This wall closes one side of the scrap box in a small sweeping robot and carries a rear wheel. Measure y forward from the fan's axis and z up from the lower disc's top face.

- Discs: 3 mm thick, faces at z = 0 and 50, each with a slot 22.25 by 3.25 mm centred on y = 2.5.
- End walls: 3 mm thick, centred on y = 36 and -82.5, each with a tab 16 mm high at z = 25 that reaches to this wall's outer face.
- Wheel bush: axis at y = -41, z = -8; spigot 4.4 mm; a 2 mm screw 5.5 mm to the front and rear of it.
- The lower disc is open for 32.25 mm of length, centred on the bush.

The floor is at z = -18; stay 3 mm above it. The wheel pushes up with 21 N, 9.25 mm outside the wall's mid-plane, and sideways with 15 N at the floor. Fan air must leave through at least 500 mm² of openings that stop 4 mm beads. We need 40,000 a year, for dry rooms.

The wall is a flat outline with holes, and the disc slots suit a 3 mm sheet, so I laser-cut it from 3 mm plywood. Wall and wheel bracket are one piece, which saves a joint in the wheel's load path.

The wall is 121.5 mm long and 50 mm high. A 22 mm tab at top and bottom enters the discs with 0.25 mm of play, and its corners are chamfered by 0.4 mm to find the slots. Notches of 16.25 mm in both ends take the end walls' tabs.

The bracket is a lug 32 mm long that ends at z = -14.5, 3.5 mm above the floor. It has a 4.6 mm hole for the spigot and two of 2.2 mm for the screws. Across these holes 23 mm of wood remains. The wheel's 21 × 9.25 + 15 × 10 = 344 N mm gives 10 MPa there, which plywood bears with its face grain upright, so the wall must be cut that way. With the grain lengthwise, only the 1 mm middle ply of a three-ply sheet would carry the bending: 344 / (23 × 1² / 6) = 90 MPa, close to where birch breaks.

Eight slots of 3 by 25 mm give 600 mm² and hold back the beads.

CAD program (build123d, mm):

```python
"""Side wall. Drawn flat: x runs forward from the fan's axis, y up from midway between the discs (z = 25 in the brief). Names in _Z are heights above the floor."""

from build123d import *

PLY = 3
FLOOR_GAP = 15
INSIDE_H = 50
DECK_Z = FLOOR_GAP + PLY
MIDDLE_Z = DECK_Z + INSIDE_H / 2
SLOT_PLAY = 0.25
TAB_CHAMFER = 0.4  # lead-in
SMALL_HOLE = 2.2
BOX_FRONT, BOX_REAR = 36, -82.5
SIDE_TAB_Y, SIDE_TAB = 2.5, 22
CORNER_TAB = 16  # corner joints of the box
VENT_W, VENT_H, VENT_PITCH = 3, 25, 12
SIDE_VENTS = 8
SIDE_VENTS_Y = -24.5
IDLER_Y = -41
IDLER_D = 20
IDLER_Z = IDLER_D / 2
LUG_L, LUG_DROP, LUG_CORNER = 32, 11.5, 4
BUSH_SCREW_Y = 5.5
SPIGOT_D = 4.4
LUG_HOLE = SPIGOT_D + 0.2


def tab_outline(width):
    """A pair of tabs, one into each disc."""
    with BuildSketch() as tabs:
        Rectangle(width, INSIDE_H + 2 * PLY)
        chamfer(tabs.vertices(), TAB_CHAMFER)
    return tabs.sketch


axle = IDLER_Z - MIDDLE_Z
with BuildPart() as wall:
    with BuildSketch() as outline:
        with Locations((IDLER_Y, FLOOR_GAP - LUG_DROP - MIDDLE_Z)):
            Rectangle(LUG_L, LUG_DROP + PLY, align=(Align.CENTER, Align.MIN))
        fillet(outline.vertices().group_by(Axis.Y)[0], LUG_CORNER)
        with Locations(((BOX_FRONT + BOX_REAR) / 2, 0)):
            Rectangle(BOX_FRONT - BOX_REAR + PLY, INSIDE_H)
        with Locations((SIDE_TAB_Y, 0)):
            add(tab_outline(SIDE_TAB))
        with Locations((BOX_FRONT, 0), (BOX_REAR, 0)):
            Rectangle(PLY + SLOT_PLAY, CORNER_TAB + SLOT_PLAY, mode=Mode.SUBTRACT)
        with Locations((SIDE_VENTS_Y, 0)), GridLocations(VENT_PITCH, 0, SIDE_VENTS, 1):
            Rectangle(VENT_W, VENT_H, mode=Mode.SUBTRACT)
        with Locations((IDLER_Y, axle)):
            Circle(LUG_HOLE / 2, mode=Mode.SUBTRACT)
            with GridLocations(2 * BUSH_SCREW_Y, 0, 2, 1):
                Circle(SMALL_HOLE / 2, mode=Mode.SUBTRACT)
    extrude(amount=PLY)

result = wall.part
```
